- Carries an underwater lamp ahead of a crawler's valve box, so that it lights the work without glare from the box's lid.
- Datum: the lid's front row of M8 screws, at the point straight behind the lamp. Two screws of that row are free for the bracket, 20 mm to one side and 54 mm to the other. The lid's flat top ends 13 mm ahead of the row.
- The lamp stands on the bracket, 183 mm ahead of the datum, on a foot of 24 mm diameter with an M8 thread 14 mm deep. It weighs 0.6 kg.
- The screws also press the lid's gasket.
- There is a lamp on each side, with mirrored screw positions. 80 brackets a year.
- Water to 30 m, silt.

The lamp weighs only 6 N, so a flat 4 mm S235 plate is stiff enough. Even if it were as narrow as its 36 mm tip all the way, it would droop under 0.3 mm over the 170 mm beyond the lid.

The plate is 100 mm wide at the two lid screws and tapers towards the lamp. The wide root holds the lamp against being knocked sideways, and the taper saves weight. Lying flat under both screw heads, the plate passes their force on to the gasket.

All three holes are 9 mm, for M8. At the tip a 16 mm screw from below passes through 4 mm of plate and has 12 mm of thread in the lamp's foot.

The blank is laser-cut and powder coated. It has no bends or countersinks, so turning it over makes the bracket for the other side.

The part in build123d (millimetres):

```python
"""Lamp bracket. A plate that reaches forward from two lid screws."""

from build123d import *

CLEAR = {3: 3.4, 4: 4.5, 5: 5.5, 6: 6.6, 8: 9, 10: 11, 12: 13.5, 16: 17.5}  # ISO 273 clearance holes
BOX_Y = (745, 1335)
BOX_MID, BOX_LENGTH = sum(BOX_Y) / 2, BOX_Y[1] - BOX_Y[0]
LID = (534, BOX_LENGTH + 50)
LID_EDGE = (LID[0] / 2 - 13, LID[1] / 2 - 13)
LID_SCREW_X = (60, 180, LID_EDGE[0])
LAMP_X = 200
LAMP_Y = 550
BRACKET_T = 4


def outline(points, radius=0):
    """A closed outline with rounded corners."""
    area = sum(a[0] * b[1] - a[1] * b[0] for a, b in zip(points, [*points[1:], points[0]]))
    with BuildSketch() as sketch:
        Polygon(*(points if area > 0 else points[::-1]), align=None)
        if radius:
            fillet(sketch.vertices(), radius)
    return sketch.sketch


def pierce(d, spots):
    """Round holes in the sketch that is being drawn."""
    with Locations(*spots):
        Circle(d / 2, mode=Mode.SUBTRACT)


BRACKET_Y = BOX_MID - LID_EDGE[1]

(a, b), tip = (x - LAMP_X for x in LID_SCREW_X[1:]), LAMP_Y - BRACKET_Y
with BuildPart() as part:
    with BuildSketch():
        add(outline([(a - 13, 13), (a - 13, -13), (-18, tip - 16), (18, tip - 16), (b + 13, -13), (b + 13, 13)], 8))
        pierce(CLEAR[8], [(a, 0), (b, 0), (0, tip)])
    extrude(amount=BRACKET_T)

result = part.part
```
